On a quadcopter's clockwise rotors (seen from above) the propeller must come off for packing and go on again with at most one small hand tool, taking this part with it. In flight the drive must tighten it, and sudden braking must not spin it off. Datum: top of the motor stud's flange; z up the rotor's axis.

- Stud: flange 36 mm across; M30 × 1 left-hand thread from z = 3.9 to z = 8.5, the last 0.7 mm chamfered, hollow inside; below the thread a groove of 27.8 mm diameter.
- Propeller on top: hub 38 mm across and 7.5 mm thick, bore 6 mm, four holes for M3 screws on a 20 mm circle.
- Torque up to 1.2 N m either way; thrust 43 N upward.
- Wet grass and grit.
- 240 a year.

The nut is a round cap, so it is turned from 6061-T6 bar in light alloy. The left-hand thread tightens under a clockwise drive.

The cap is 37 mm across and 13.5 mm high, and its lower rim seats on the stud's flange. The cavity is 9.6 mm deep, so the stud's end at 8.5 mm never touches its roof. The thread runs to 8.1 mm, with a relief above it for the tool to run out, which gives 3.9 mm of full engagement below the stud's chamfer.

Against braking, an M3 hole through the skirt at z = 2.2 takes a set screw that bears in the stud's groove. The skirt is 3.5 mm thick there, seven turns of M3 thread.

The roof is 3.9 mm thick, for the propeller's four M3 threads on the 20 mm circle. A pilot of 5.94 mm stands 3 mm proud and centres the hub in its 6 mm bore.

The part in FreeCAD (millimetres):

```python
"""Coupling nut left-hand."""

import FreeCAD as App
import Part
from FreeCAD import Vector

PROP_PCD = 20
PROP_PILOT = 6
COUPLING_THREAD = 30
RELIEF_L = 1.5
KEEPER_Z = 2.2
NUT_D, NUT_H, NUT_DEPTH, NUT_PILOT_H = 37, 13.5, 9.6, 3


def spin(profile):
    """Revolves a profile of (radius, z) about z."""
    points = [Vector(x, 0, z) for x, z in profile]
    face = Part.Face(Part.makePolygon(points + points[:1]))
    return face.revolve(Vector(0, 0, 0), Vector(0, 0, 1), 360)


r, pilot = COUPLING_THREAD / 2, PROP_PILOT / 2 - 0.03
nut = spin([(r + 0.5, 0), (NUT_D / 2 - 0.5, 0), (NUT_D / 2, 0.5), (NUT_D / 2, NUT_H - 1), (NUT_D / 2 - 1, NUT_H), (pilot, NUT_H), (pilot, NUT_H + NUT_PILOT_H - 0.5), (pilot - 0.5, NUT_H + NUT_PILOT_H), (0, NUT_H + NUT_PILOT_H),
            (0, NUT_DEPTH), (r + 0.2, NUT_DEPTH), (r + 0.2, NUT_DEPTH - RELIEF_L), (r, NUT_DEPTH - RELIEF_L), (r, 0.5)])

screw = Part.makeCylinder(1.5, NUT_H, Vector(PROP_PCD / 2, 0, NUT_DEPTH))
for angle in (45, 135, 225, 315):
    nut = nut.cut(screw.rotated(Vector(0, 0, 0), Vector(0, 0, 1), angle))
nut = nut.cut(Part.makeCylinder(3 / 2, NUT_D, Vector(0, 0, KEEPER_Z), Vector(1, 0, 0)))

result = nut
Part.show(result)
```
